The belt pulley of a linear axis runs on a short shaft between two bearings. This part holds them. Datum: the shaft's axis, and the belt's middle along it.

- Bearings: 26 mm outside, 8 mm wide, outer faces 19.5 mm to each side of the belt's middle. The shaft, with pulley, 22 mm flanges and both bearings, is built up first and goes in as one set.
- The belt is 15 mm wide and 20.8 mm high over both runs. It leaves on one side and pulls with 240 N.
- On that side an end plate lies 31.5 mm from the axis. Its M4 screws come 17 mm to each side of the belt's middle, 21.5 below and 8.5 above the axis. Two 4 mm pins lie 20 mm to each side, 6.5 below.
- At the motor end, 27 mm from the belt's middle, a coupling housing enters the bearing bore with a pilot. Its four M4 screws lie on a 28 mm square.
- 300 a year; dusty hall.

Both bearings must line up, and the shaft set must go in whole. One 26 mm bore from the motor end does both: the seats are cut in one pass, and the 22 mm flanges pass through. The bore ends at a shoulder 1.5 mm wide, which stops the inner bearing's outer ring.

The block is milled from 6061-T6, 63 x 54 x 60 mm, and anodised. The belt's window is 19 x 25 mm, 2 mm clear of the belt's sides and, with its rounded corners, 1.2 mm clear of the belt's corners. It ends 2 mm short of each bearing, so the seats stay whole. Each seat carries 120 N.

A 3 mm wall closes the far end of the bore, 1.5 mm clear of the shaft. A 20 mm opening there would let a rod push the shaft set out again, but it would also let the hall's dust into the inner bearing and a fingertip onto the turning shaft, whose end lies 4.5 mm inside. The set is drawn out by its motor end instead: with the coupling housing off, the shaft stands 22.5 mm out of the block, enough for a clamp, and the bearings' outer rings slide in the H7 bore. The pin holes are reamed to 3.98 mm, so the pins stay in this part when the end plate comes off. The threads for the coupling housing leave 4.8 mm of wall to the bore.

The part in CadQuery (millimetres):

```python
"""Pulley housing."""

import cadquery as cq

PITCH = {2.5: 0.45, 3: 0.5, 4: 0.7, 5: 0.8, 8: 1.25}  # ISO 261 coarse
TAP_DRILL = {2.5: 2.05, 3: 2.5, 4: 3.3, 5: 4.2, 8: 6.8}
RUN_OUT = 3  # pitches of drilled hole under a blind thread
DOWEL_HOLE = 5
DOWEL_PRESS_D = 3.98
EDGE, BREAK = 0.5, 0.4  # chamfers of lead-ins, and of outside edges
SIDES = (-1, 1)
END_THREAD = 11
BELT_WINDOW_W, BELT_WINDOW_H, WINDOW_R = 19, 25, 4.2
HOUSING_SCREWS = [(s * 17, z) for s in SIDES for z in (20, 50)]
HOUSING_DOWELS = [(s * 20, 35) for s in SIDES]
AXIS_Z = 41.5
PULLEY_W = 16
FLANGE_L = 3.5
DRIVE_BEARING = (10, 26, 8, 15.1)
BEARING_Y = PULLEY_W / 2 + FLANGE_L + DRIVE_BEARING[2]
HOUSING_L, HOUSING_W, FRAME = 63, 54, 60
END_WALL = 3  # keeps dust and fingers out, 1.5 clear of the shaft's end
SHOULDER_D = 23
BELL_SCREW = 14
BELL_THREAD = 12.5
BELL_SCREWS = [(a * BELL_SCREW, b * BELL_SCREW) for a in SIDES for b in SIDES]


def tapped(body, face, mouths, size, depth):
    """A blind thread with its drilled run-out."""
    return (
        body.copyWorkplane(face)
        .pushPoints(mouths)
        .cboreHole(TAP_DRILL[size], size, depth, depth + RUN_OUT * PITCH[size])
    )


side = HOUSING_W / 2
bell_face = cq.Workplane("ZX", origin=(0, side, 0))
front_face = cq.Workplane("YZ", origin=(HOUSING_L / 2, 0, -AXIS_Z))

housing = (
    cq.Workplane("XY")
    .box(HOUSING_L, HOUSING_W, FRAME)
    .edges()
    .chamfer(BREAK)
    .copyWorkplane(bell_face)
    .pushPoints([(0, 0)])
    .cboreHole(SHOULDER_D, DRIVE_BEARING[1], side + BEARING_Y, HOUSING_W - END_WALL)
    .faces(">Y")
    .edges("%CIRCLE")
    .chamfer(EDGE)
)

belt_window = (
    cq.Workplane("YZ")
    .rect(BELT_WINDOW_W, BELT_WINDOW_H)
    .extrude(HOUSING_L / 2)
    .edges("|X")
    .fillet(WINDOW_R)
)
housing = housing.cut(belt_window)

housing = tapped(housing, bell_face, BELL_SCREWS, 4, BELL_THREAD)
housing = tapped(housing, front_face, HOUSING_SCREWS, 4, END_THREAD)
housing = (
    housing.copyWorkplane(front_face)
    .pushPoints(HOUSING_DOWELS)
    .hole(DOWEL_PRESS_D, DOWEL_HOLE + 1)
)

result = housing
```
